Most of a mobile robot's control gear should be wired on the bench and go in as one piece from the rear. Positions are from the floor point between the drive wheels: x forward, y left, z up.

- Carries nine units with bases of 34,600 mm² in all, on M4 screws, and a 110 × 70 mm circuit board. They weigh about 1.7 kg and need cooling without a fan.
- Stands on four M5 pillars at (−170 and −314, ±138), tops at z = 123.
- Posts end at x = −158; the rear shell's inner face is at x = −341, and the underside of its top rim, which passes over this part, at z = 322.
- The shell has a 230 × 60 mm opening centred at z = 285. Through it users reach an isolator (36.5 mm hole, four M4 on 44 square), a charging socket (21.2), a push button (22.3) and a data port (16.2).
- A charging block's back lies at x = −331.5, z = 214, with M4 threads at y = ±66. Screw heads and lugs stick out behind it within 77 × 40 mm.
- 200 a year.

Flat units and rear-facing fittings have to travel together, so a single 3 mm aluminium sheet is laser cut and bent up at the back. It is 5052, which bends well, and it is left bare to carry the units' heat away.

- The shelf runs from x = −324 to −160 and is 440 mm wide. That gives about 72,000 mm² for some 42,000 mm² of units and board, with the rest for fixing ears and cables. It stops 2 mm behind the posts.
- The upstand is only 250 mm wide, enough for the 230 mm opening. Its outer face is at x = −331.5, where the charging block's back lies flat on it.
- The four fittings stand in one row at z = 285, with the isolator at one end.
- A window of 86 × 46 mm clears the block's screw heads and lugs.
- Press-in M4 nuts hold the units, so each can be changed from above.

The part in FreeCAD (millimetres):

```python
"""Electronics plate. Its upstand carries the rear fittings and the charging block, so that they are wired on the bench."""

import math
import FreeCAD as App
import Part
from FreeCAD import Vector

SIDES = (1, -1)  # left then right, or front then rear
CLEAR = {3: 3.4, 4: 4.5, 5: 5.5, 6: 6.6, 8: 9}  # clearance holes for screws
CLINCH_HOLE = {4: 5.4, 5: 6.4}
NOSE_X = 342.5
SKIN = 1.5
PANEL_HOLE = 22.3  # IEC 60947-5-1 cut-out for 22 mm devices
REAR_Z = 285
SOCKET_THREAD = 21  # M21 x 1 tail of an SP21 power socket
SOCKET_HOLE, SERVICE_HOLE = SOCKET_THREAD + 0.2, 16.2  # SP21 socket; M16 tail of an M12 D-coded socket
ISOLATOR_X, ISOLATOR_HOLE, ISOLATOR_PITCH = 73, 36.5, 44
FITTINGS = [(ISOLATOR_X, ISOLATOR_HOLE), (0, SOCKET_HOLE), (-45, PANEL_HOLE), (-88, SERVICE_HOLE)]  # isolator, socket, brake release, service port
DOCK_Z = 214
DOCK_T = 12
DOCK_R = 6
DOCK_PROUD = 2.5
DOCK_SCREWS = [(u * 66, v * 22) for u in SIDES for v in SIDES]
UPSTAND_SCREWS, UPSTAND_WINDOW = [(u, 0) for u, v in DOCK_SCREWS if v > 0], (86, 46)
UPSTAND_X, UPSTAND_HALF, UPSTAND_TOP = NOSE_X - SKIN - DOCK_T + DOCK_PROUD, 125, 319
CASTOR_H = 100
PLATE = 8  # pads between the castors and the floor pan
PAN_Z = CASTOR_H + PLATE
PAN_T = 3
PAN_TOP = PAN_Z + PAN_T
SHELF_PLATE_X, SHELF_PLATE_HALF, SHELF_PLATE_T, RISER_L = (-324, -160), 220, 3, 12
RISERS = [(x, s * 138) for x in (-170, -314) for s in SIDES]
BOARD_Z = PAN_TOP + RISER_L + SHELF_PLATE_T
IO_AT = (-245, 180)
IO_HOLES = (100, 60)
EAR_L = 10
UNITS = {
    "Controller": ((120, 90, 45), (("service", "supply", "radio", "drives"), ("io", "battery", "scanner"))),
    "Safety relay": ((120, 56, 55), (("supply", "contactor", "precharge", "right stop", "right drive"), ("rear edge", "status", "mirror", "left drive", "scanner"),
                                     ("reset", "front edge", "brakes", "left stop"))),
    "Converter": ((60, 54, 25), (("plus", "radio", "minus"), ("controller", "io", "relay"))),
    "Wireless client": ((56, 44, 24), (("supply", "antenna", "lan"),)),
    "Contactor": ((50, 40, 50), (("in", "out"), ("coil", "mirror"))),
    "Precharge module": ((36, 26, 25), (("in", "coil", "out"),)),
    "Brake relay": ((50, 26, 30), (("safety", "left brake", "battery"), ("release", "right brake"))),
    "Fuse holder": ((54, 26, 25), (("out", "in"),)),
    "Distribution block": ((120, 48, 20), (("plus in", "plus logic", "plus precharge", "plus contactor", "drive precharge", "drive left"),
                                           ("minus logic", "minus right", "minus left", "minus in", "drive in", "drive right"))),
    "Servo drive": ((100, 60, 35), (("plus", "minus", "can in", "safety"), ("feedback", "motor", "can out"))),
    "Charge module": ((90, 44, 25), (("minus", "plus"), ("socket minus", "dock plus", "dock minus", "socket plus"))),
}
UNIT_AT = {"Controller": (-245, 92), "Safety relay": (-245, 12), "Distribution block": (-238, -48), "Contactor": (-284, -100), "Fuse holder": (-204, -100),
           "Precharge module": (-279, -138), "Brake relay": (-213, -138), "Converter": (-282, -183), "Wireless client": (-202, -183)}


def grid(u, v):
    return [(a * u / 2, b * v / 2) for a in SIDES for b in SIDES]


def ears(name):
    return [(s * (UNITS[name][0][0] + EAR_L) / 2, 0) for s in SIDES]


UNIT_SCREWS = [(x + u, y) for name, (x, y) in UNIT_AT.items() for u, _ in ears(name)]
IO_SCREWS = [(IO_AT[0] + x, IO_AT[1] + y) for x, y in grid(*IO_HOLES)]
ISOLATOR_SCREWS = grid(ISOLATOR_PITCH, ISOLATOR_PITCH)

(x0, x1), t = SHELF_PLATE_X, SHELF_PLATE_T

# Bent sheet: inside radius t, outside radius 2 t about the same centre
bend_x, bend_z = -UPSTAND_X + 2 * t, BOARD_Z + t


def at(x, z):
    """A point of the bent section, on the right side of the upstand."""
    return Vector(x, -UPSTAND_HALF, z)


def bend(r):
    """The quarter arc of the bend, from the upstand to the shelf."""
    d = r * math.sqrt(0.5)
    return Part.Arc(at(bend_x - r, bend_z), at(bend_x - d, bend_z - d), at(bend_x, bend_z - r)).toShape()


section = Part.Wire([
    Part.makeLine(at(-UPSTAND_X, UPSTAND_TOP), at(-UPSTAND_X, bend_z)),
    bend(2 * t),
    Part.makeLine(at(bend_x, BOARD_Z - t), at(x1, BOARD_Z - t)),
    Part.makeLine(at(x1, BOARD_Z - t), at(x1, BOARD_Z)),
    Part.makeLine(at(x1, BOARD_Z), at(bend_x, BOARD_Z)),
    bend(t),
    Part.makeLine(at(-UPSTAND_X + t, bend_z), at(-UPSTAND_X + t, UPSTAND_TOP)),
    Part.makeLine(at(-UPSTAND_X + t, UPSTAND_TOP), at(-UPSTAND_X, UPSTAND_TOP)),
])
upstand = Part.Face(section).extrude(Vector(0, 2 * UPSTAND_HALF, 0))

shelf = Part.makeBox(x1 - x0, 2 * SHELF_PLATE_HALF, t, Vector(x0, -SHELF_PLATE_HALF, BOARD_Z - t))
shelf = shelf.makeFillet(10, [e for e in shelf.Edges if e.BoundBox.ZLength > t / 2])
plate = upstand.fuse(shelf).removeSplitter()

# Holes in the shelf
cuts = []
for spots, d in ((RISERS, CLEAR[5]), (UNIT_SCREWS, CLINCH_HOLE[4]), (IO_SCREWS, 4.2)):
    for x, y in spots:
        cuts.append(Part.makeCylinder(d / 2, t, Vector(x, y, BOARD_Z - t)))

# Holes in the upstand, laid out as seen from the rear, so u runs along -y
holes = [(u, REAR_Z, d) for u, d in FITTINGS]
holes += [(ISOLATOR_X + u, REAR_Z + v, CLEAR[4]) for u, v in ISOLATOR_SCREWS]
holes += [(u, DOCK_Z + v, CLEAR[4]) for u, v in UPSTAND_SCREWS]
for u, z, d in holes:
    cuts.append(Part.makeCylinder(d / 2, t, Vector(-UPSTAND_X, -u, z), Vector(1, 0, 0)))

width, height = UPSTAND_WINDOW
window = Part.makeBox(t, width, height, Vector(-UPSTAND_X, -width / 2, DOCK_Z - height / 2))
cuts.append(window.makeFillet(DOCK_R, [e for e in window.Edges if e.BoundBox.XLength > t / 2]))

result = plate.cut(cuts)
Part.show(result)
```
